This is the front half of a small robot's left shoulder fork, which carries the arm's roll servo by its horn. Measure outward from the body's middle along the crosswise pitch axis.

The rear half meets it in the plane of that axis. Its hub is 22 mm across to 38.7 mm out and narrows to 15 mm at 42. A screw on the pitch axis, put in before the front half, holds the hub to its servo's horn; its 4 mm head ends 42.3 mm out and needs room in the front half. Two tongues, from 42.5 to 49 mm out, reach 2.3 mm forward at heights of 12.5 to 14.5 mm above and 14.5 to 16.5 mm below. Its 1.6 mm pilots lie 47.4 mm out, 5 mm above and below.

The roll axis runs fore and aft, 68 mm out. The horn lies 12.2 to 16.8 mm forward, with a 7 mm hub and an 11 mm arm pointing inward. The upper arm turns 11.6 mm forward, and its cap bulges to 17.6 mm beyond a 13.3 mm radius. The arm swings between 10 and 110 degrees outward from hanging straight down, never nearer the body. The servo stalls at 0.22 N m. We build 20 a year.

The half must pass 0.22 N m from the horn into the fork, which is 0.22 / 0.011 = 20 N at the tip of the horn's arm. A recess in the shape of the horn takes that, so the screw only has to clamp.

The cheek runs from 12.8 to 20.4 mm forward. That leaves 1.2 mm to the turning arm, a recess 4 mm deep, 1.4 mm under the horn screw's head and a well that hides the head. The lower outer corner is cut off at about 45 degrees, 8.7 mm from the roll axis, so the arm's cap can swing past.

At the body end a hollow clears the hub by 0.2 mm. That ends 42.2 mm out, 0.1 mm short of the screw's head, so a 5 mm channel runs on along the pitch axis. Slots take the tongues and locate the halves, and two long screws from the front close them.

At 20 a year it is a PLA print. It lies on its front face, so the layers run along the cheek and bending doesn't pull them apart.

CAD program (CadQuery, mm):

```python
"""Shoulder front left."""

import cadquery as cq

SHOULDER_X = 68
FIT = 0.2
WALL = 1.2
CLEAR = 2.3
HEAD_ROOM = 4.4
HORN_D, HORN_REACH, HORN_TIP_D, HORN_FOOT, HORN_TOP = 7, 11, 3.6, 12.2, 16.8
FORK, FORK_OUT, HORN_SCREW_SEAT = 15, 20.4, 18.2  # a fork's inner and outer faces
SHOULDER_HUB_X, SHOULDER_IN, SHOULDER_BOX, SHOULDER_HUB_D = 37.5, 38, 54.6, 15
BUSH_FLANGE_D = 22
BUSH_FLANGE = 1
END_PLAY, HUB_DEPTH = 0.5, 4  # the hub's collar stands clear of the flange, and meets it only when the arm is levered
SHOULDER_SECTION = [(0, 14.5), (-14.5, 14.5), (-FORK_OUT, 7.5), (-FORK_OUT, -11), (-14, -16.5), (0, -16.5)]
SHOULDER_OUTLINE = [(SHOULDER_IN, -16.5), (63.5, -16.5), (75.8, -4.5), (77.1, -2.2), (77.1, 0.4), (75.8, 7.8), (64.5, 14.5), (SHOULDER_IN, 14.5)]
SHOULDER_SCREW_X, SHOULDER_SCREW_Z, SHOULDER_TONGUE, SHOULDER_CHEEK_Y = 47.4, (5, -5), (42.5, 49, 2.3), -12.8
BODY_W = 36
HUB_COLLAR_X = BODY_W + BUSH_FLANGE + END_PLAY  # the shoulder hub's collar, and the hub's section behind it
HUB_BACK = [(BUSH_FLANGE_D / 2, HUB_COLLAR_X + WALL), (SHOULDER_HUB_D / 2, SHOULDER_IN + HUB_DEPTH), (0, SHOULDER_IN + HUB_DEPTH)]


def block(x0, x1, y0, y1, z0, z1):
    return cq.Workplane("XY", origin=(x0, y0, z0)).box(x1 - x0, y1 - y0, z1 - z0, centered=False)


def horn_seat(well_d=HEAD_ROOM + FIT):
    """The recess that keys a link to its horn, and the way for the horn screw."""
    grow = 0.1
    depth = HORN_TOP - HORN_FOOT + 0.4
    root, tip = 2.7 + grow, HORN_TIP_D / 2 + grow
    horn = (
        cq.Workplane("XZ", origin=(SHOULDER_X, -HORN_TOP, 0))
        .circle(HORN_D / 2 + grow)
        .extrude(-depth)
        .moveTo(-HORN_REACH, 0)
        .circle(tip)
        .extrude(-depth)
        .polyline([(0, -root), (-HORN_REACH, -tip), (-HORN_REACH, tip), (0, root)])
        .close()
        .extrude(-depth)
    )
    way = (
        cq.Workplane("XZ", origin=(SHOULDER_X, -HORN_TOP, 0))
        .circle(CLEAR / 2)
        .extrude(HORN_SCREW_SEAT - HORN_TOP)
    )
    well = (
        cq.Workplane("XZ", origin=(SHOULDER_X, -HORN_SCREW_SEAT, 0))
        .circle(well_d / 2)
        .extrude(6)
    )
    return horn.union(way).union(well)


def shoulder_fork():
    profile = cq.Workplane("XZ").polyline(SHOULDER_OUTLINE).close().extrude(25, both=True)
    driver_x = SHOULDER_HUB_X - FORK + HORN_SCREW_SEAT
    driver = (
        cq.Workplane("YZ", origin=(driver_x, 0, 0))
        .circle((HEAD_ROOM + 0.6) / 2)
        .extrude(SHOULDER_BOX - driver_x)
    )
    return (
        cq.Workplane("YZ", origin=(SHOULDER_IN, 0, 0))
        .polyline(SHOULDER_SECTION)
        .close()
        .extrude(80 - SHOULDER_IN)
        .intersect(profile)
        .cut(block(SHOULDER_BOX, 80, SHOULDER_CHEEK_Y, FORK, -20, 20))
        .cut(block(SHOULDER_SCREW_X + 3, 60, SHOULDER_CHEEK_Y, FORK, -13.5, 11.5))
        .cut(driver)
    )


def make_shoulder_front_left():
    half = shoulder_fork()

    x0, x1, reach = SHOULDER_TONGUE
    for z0, z1 in ((-16.5, -14.5 + FIT), (12.5 - FIT, 14.5)):
        half = half.cut(block(x0 - FIT, x1 + FIT, -reach - FIT, 0, z0, z1))

    # room for the hub
    hub = (
        cq.Workplane("XY")
        .polyline([
            (SHOULDER_IN, 0),
            (SHOULDER_IN, BUSH_FLANGE_D / 2 + FIT),
            *[(x + FIT, r + FIT if r else 0) for r, x in HUB_BACK],
        ])
        .close()
        .revolve(360, (0, 0, 0), (1, 0, 0))
    )
    screws = (
        cq.Workplane("XZ")
        .pushPoints([(SHOULDER_SCREW_X, z) for z in SHOULDER_SCREW_Z])
        .circle(CLEAR / 2)
        .extrude(FORK_OUT)
    )
    return half.cut(hub).cut(horn_seat(5.6)).cut(screws)


result = make_shoulder_front_left()
```
